Fixed half of a drone camera's quick release. Datum: lower face z = 0, vertical axis, angles from +x.

- Carrier ring above: rests at z 7.4; four M2 screws at radius 25, on the diagonals; open 16.6 wide at -x.
- Camera collar: spigot 32 mm; three claws 36.6 mm across, z 2 to 4, locked at 26° (34° wide), 140° and 268° (24° wide) after a +60° turn. Its wave spring pushes the lower face with 60 N.
- Sliding latch on -x: bar 5 wide, z 5 to 7.3; inner crossbar 8 wide. Button 9.6 wide, z 3.5 to 9.6, face at x -25.2, stroke 2.3; it frees the collar after 2 mm. Skirt below 4.4 wide, down to z 1.3. Spring 3 mm across at z 2.8, seat at x -16.7.
- Cap: two M1.6 screws, radius 19.3, at 60° and 300°. Its hood, 9.9 wide, stands in the guard and covers the button from above, up to z 11.4.
- Carries 0.85 kg, hanging, at 5 g; no free play at rest; must not open by accident.

Spring and camera together press the claws down with 60 + 42 = 102 N, about 34 N each. Ledges 2 mm thick carry that easily; wear matters more, so the 6061 is milled and then anodised.

The bore is 32.05 mm, with entries for the claws cut from below and their ways from above. Each ledge starts with an 11 degree ramp, 0.7 mm high. Locked, the spring is pressed in by 1.2 mm, so the hand first pushes the camera up by the other 0.5 mm, with about 25 N on top of its weight; turning it then does the rest. One entry is wider and the three are unevenly spaced, so the collar fits only one way.

Play in the latch would become play in the camera. Its guide is 5.04 mm wide, and two cheeks reaching in to x -12 make it about 7 mm long.

A guard rises 4 mm beside the button, with its face at x -24. The button stands only 1.2 mm proud, less than the 2 mm that frees the collar, so a flat object cannot open it. Four 2 mm ears take the M2 screws.

The model, in build123d:

```python
"""Release socket."""

import math
from collections import namedtuple
from build123d import *

LEAD_IN = 0.3
CUTTER_R = 1.6
LOWER_Z = 126.6
SPIDER_T = 4
LEGS = (45, 135, 225, 315)
SOCKET_Z, SOCKET_D, SOCKET_EDGE = 115.2, 44, 0.6
SOCKET_H = LOWER_Z - SPIDER_T - SOCKET_Z
LUG_R, LUG_W, EAR_H = 25, 6.4, 2
SPIGOT_D = 32
SPIGOT_PLAY = 0.05
CLAW_D = 36.6
CLAW_AT = 2
BAYONET_TURN = 60
CLAWS = ((26, 34), (140, 24), (268, 24))  # middle and width in degrees; the wide one is the key
CLAW_ROOM, RAMP_ANGLE, RAMP_H, RAMP_END = 5, 11, 0.7, 17  # each ledge is full height so many degrees past its claw's entry
DOT_ANGLE, DOT_D, DOT_DEPTH = -70, 1, 0.3
GUARD_X = -24
GUARD_W = 16
GUARD_BACK = -19.8
BUTTON_X, BUTTON_T, BUTTON_W, BUTTON_Z, BUTTON_PLAY, BUTTON_TRAVEL = -25.2, 2, 9.6, (3.5, 9.6), 0.3, 2.3
SKIRT_W, SKIRT_Z = 4.4, 1.3  # under the button and flush with the guard; it takes the spring
BAR_W, BAR_Z, BAR_PLAY, CHEEK_X = 5, (5, 7.3), 0.04, -12
STOP_W = 8
SPRING_D = 3
SPRING_Z = 2.8
SPRING_SEAT_X = -16.7
CAP_SCREW_R = 19.3
X = Vector(1, 0, 0)
Z = Vector(0, 0, 1)
THREAD_PITCH = {1.6: 0.35, 2: 0.4, 3: 0.5}
DRILL_POINT = 0.3  # length of a 118 degree point, in diameters
Holes = namedtuple("Holes", "at out d depth kind sink blind")


def tapped(at, out, d, depth, blind=True):
    return Holes([Vector(p) for p in at], Vector(out), d, depth, "tap", 0, blind)


def drilled(at, out, d, depth, kind="drill", blind=False):
    return Holes([Vector(p) for p in at], Vector(out), d, depth, kind, 0, blind)


def pilot(holes):
    """Diameter and depth of the drill that goes ahead of a tap or reamer."""
    if holes.kind == "tap":
        return holes.d - THREAD_PITCH[holes.d], holes.depth + 2 * THREAD_PITCH[holes.d]
    return (round(holes.d - 0.2, 1), holes.depth + 0.6 * holes.blind) if holes.kind == "ream" else (holes.d, holes.depth)


def turned(*profile):
    """A solid of revolution about z, from (diameter, height) corners."""
    with BuildPart() as part:
        with BuildSketch(Plane.XZ):
            Polygon(*[(d / 2, z) for d, z in dict.fromkeys(profile)], align=None)
        revolve(axis=Axis.Z)
    return part.part


def drill(*groups):
    """Cuts groups of holes into the part that is being built."""
    for holes in groups:
        core, deep = pilot(holes)
        mouth = [(holes.sink, 0), (holes.d, (holes.d - holes.sink) / 2)] if holes.sink else [(holes.d, 0)]
        foot = [(core, -holes.depth), (core, -deep), (0, -deep - DRILL_POINT * core)] if holes.blind else [(0, -holes.depth)]
        cutter = turned((0, 0), *mouth, (holes.d, -holes.depth), *foot)
        with Locations(*[Plane(p, z_dir=holes.out) for p in holes.at]):
            add(cutter, mode=Mode.SUBTRACT)


def polar(r, angle):
    return r * math.cos(math.radians(angle)), r * math.sin(math.radians(angle))


def tan(angle):
    return math.tan(math.radians(angle))


def ring(r, angles, z, plane=Plane.XY):
    return [plane.from_local_coords((*polar(r, angle), z)) for angle in angles]


def span(x0, x1, y0, y1, r=0, mode=Mode.ADD):
    """A rectangle between two pairs of limits."""
    with Locations(((x0 + x1) / 2, (y0 + y1) / 2)):
        size = abs(x1 - x0), abs(y1 - y0)
        RectangleRounded(*size, r, mode=mode) if r else Rectangle(*size, mode=mode)


def disc(d, *places, mode=Mode.ADD):
    with Locations(*(places or [(0, 0)])):
        Circle(d / 2, mode=mode)


def corners(sketch, outer):
    """The sharp outer or inner corners of a sketch."""
    found = []
    for face in sketch.faces():
        for vertex in face.vertices():
            point = Vector(vertex)
            ways = [edge % 0 if (edge @ 0 - point).length < 1e-5 else -(edge % 1) for edge in face.edges()
                    if not edge.is_closed and min((edge @ 0 - point).length, (edge @ 1 - point).length) < 1e-5]
            if len(ways) == 2 and (ways[0] + ways[1]).length > 0.05 and face.is_inside(point + (ways[0] + ways[1]).normalized() * 0.02) == outer:
                found.append(vertex)
    return found


def near(shape, *points):
    return [shape.vertices().sort_by_distance(Vector(p))[0] for p in points]


def sector(inner, outer, start, end, r=0):
    """Part of a ring between two radii and two angles, with corners of radius r."""
    with BuildSketch() as sketch:
        with BuildLine():
            for radius in (inner, outer):
                CenterArc((0, 0), radius, start, end - start)
            for angle in (start, end):
                Line(polar(inner, angle), polar(outer, angle))
        make_face()
        if r:
            fillet(sketch.vertices(), r)
    return sketch.sketch


def prism(sketch, plane, start, end, mode=Mode.ADD):
    """Extrudes a sketch between two heights over a plane, into the part that is being built."""
    extrude(plane.offset(start) * sketch, amount=end - start, dir=plane.z_dir, mode=mode)


CAP_SCREWS = ring(CAP_SCREW_R, (60, 300), SOCKET_H)
SOCKET_EAR_HOLES = tapped(ring(LUG_R, LEGS, SOCKET_H), Z, 2, EAR_H, blind=False)
SOCKET_CAP_HOLES = tapped(CAP_SCREWS, Z, 1.6, 3.2)
BUTTON_STOP_X = BUTTON_X + BUTTON_T + BUTTON_TRAVEL
RECESS_W, GUARD_TOP = BUTTON_W + 2 * BUTTON_PLAY, SOCKET_H + SPIDER_T
CHEEK_Z = BAR_Z[0]
GUIDE_FLOOR = BAR_Z[0] - 0.05
SPRING_HOLE = drilled([(BUTTON_STOP_X, 0, SPRING_Z)], -X, SPRING_D + 0.2, SPRING_SEAT_X - BUTTON_STOP_X, "flat")


def dot(d, angle, z):
    """A mark that shows how the bayonet stands."""
    return drilled(ring(d / 2, [angle], z), (*polar(1, angle), 0), DOT_D, DOT_DEPTH, blind=True)


SOCKET_DOT = dot(SOCKET_D, DOT_ANGLE, 2.4)


def lugged(d):
    """A drum's outline with its four screw lugs."""
    with BuildSketch() as outline:
        disc(d)
        with PolarLocations(0, 2, LEGS[0], 180):
            SlotCenterToCenter(2 * LUG_R, LUG_W)
        fillet(corners(outline, outer=False), 2.1)
    return outline.sketch


def claw_way(middle, width, turn):
    """Where a claw enters the socket, or its way with all the turn."""
    entry, spare = middle - BAYONET_TURN, width / 2 + CLAW_ROOM
    return sector(SPIGOT_D / 2 - 3, CLAW_D / 2 + 0.4, entry - spare, entry + turn + spare, CUTTER_R)


def claw_ways(turn):
    with BuildSketch() as ways:
        disc(SPIGOT_D + SPIGOT_PLAY)
        for claw in CLAWS:
            add(claw_way(*claw, turn))
    return ways.sketch


def ramp_top(middle, width):
    """The angle at which a ledge's ramp ends."""
    return middle - BAYONET_TURN + width / 2 + RAMP_END


def ledge_ramp(middle, width):
    """What is cut from the start of a ledge, so that its claw climbs it."""
    top = ramp_top(middle, width)
    with BuildPart() as ramp:
        with BuildSketch(Plane((0, 0, CLAW_AT), x_dir=(*polar(1, top - 90), 0), z_dir=(*polar(1, top + 180), 0))):
            Polygon((0, 0), (CLAW_D / 4, 0), (CLAW_D / 4, -RAMP_H), (RAMP_H / tan(RAMP_ANGLE), -RAMP_H), align=None)
        extrude(amount=-CLAW_D)
        prism(claw_way(middle, width, BAYONET_TURN), Plane.XY, 0, CLAW_AT, Mode.INTERSECT)
    return ramp.part


def cheek_room():
    """The socket's bore above the spigot, where two cheeks lengthen the latch's guide."""
    side = CLAWS[1][0] + CLAWS[1][1] / 2 + CLAW_ROOM  # in line with the end of a claw's way
    with BuildSketch() as room:
        add(claw_ways(BAYONET_TURN))
        Polygon((CHEEK_X, CHEEK_X * tan(side)), polar(SOCKET_D, side), polar(SOCKET_D, -side), (CHEEK_X, -CHEEK_X * tan(side)), align=None, mode=Mode.SUBTRACT)
        fillet(near(room, polar(CLAW_D / 2, -side)), CUTTER_R)
    return room.sketch


def button_outline(play):
    """Button and skirt, seen from outside."""
    with BuildSketch() as outline:
        span(-BUTTON_W / 2 - play, BUTTON_W / 2 + play, BUTTON_Z[0] - play, 2 * SOCKET_H)
        span(-SKIRT_W / 2 - play, SKIRT_W / 2 + play, SKIRT_Z - play, BUTTON_Z[0])
        fillet(corners(outline, outer=True), 0.8)
    return outline.sketch


bore = SPIGOT_D + SPIGOT_PLAY
with BuildPart() as socket:
    add(turned((0, 0), (SOCKET_D - 2 * SOCKET_EDGE, 0), (SOCKET_D, SOCKET_EDGE), (SOCKET_D, SOCKET_H), (0, SOCKET_H)))
    prism(lugged(SOCKET_D), Plane.XY, SOCKET_H - EAR_H, SOCKET_H)
    with BuildSketch():
        span(GUARD_X, GUARD_BACK, -GUARD_W / 2, GUARD_W / 2, 1)
    extrude(amount=GUARD_TOP)
    prism(claw_ways(0), Plane.XY, 0, CLAW_AT, Mode.SUBTRACT)
    prism(claw_ways(BAYONET_TURN), Plane.XY, CLAW_AT, CHEEK_Z, Mode.SUBTRACT)
    prism(cheek_room(), Plane.XY, CHEEK_Z, SOCKET_H, Mode.SUBTRACT)
    for claw in CLAWS:
        add(ledge_ramp(*claw), mode=Mode.SUBTRACT)
    add(turned((0, 0), (bore + 2 * LEAD_IN, 0), (bore, LEAD_IN), (0, LEAD_IN)), mode=Mode.SUBTRACT)
    prism(button_outline(BUTTON_PLAY), Plane.YZ, GUARD_X, BUTTON_STOP_X, Mode.SUBTRACT)
    with BuildSketch(Plane.XY.offset(GUIDE_FLOOR)) as guide:  # the latch's guide
        span(GUARD_X - 3, BUTTON_STOP_X, -STOP_W / 2, STOP_W / 2)
        span(BUTTON_STOP_X, CHEEK_X, -(BAR_W + BAR_PLAY) / 2, (BAR_W + BAR_PLAY) / 2)
        span(CHEEK_X, 0, -STOP_W / 2, STOP_W / 2)
        fillet(corners(guide, outer=False), 0.9)
    extrude(amount=2 * SOCKET_H, mode=Mode.SUBTRACT)
    with BuildSketch(Plane.XY.offset(SOCKET_H)):  # open for the cap's hood
        span(GUARD_X, GUARD_BACK, -RECESS_W / 2, RECESS_W / 2)
    extrude(amount=SPIDER_T, mode=Mode.SUBTRACT)
    drill(SOCKET_EAR_HOLES, SOCKET_CAP_HOLES, SPRING_HOLE, SOCKET_DOT)

result = socket.part
```
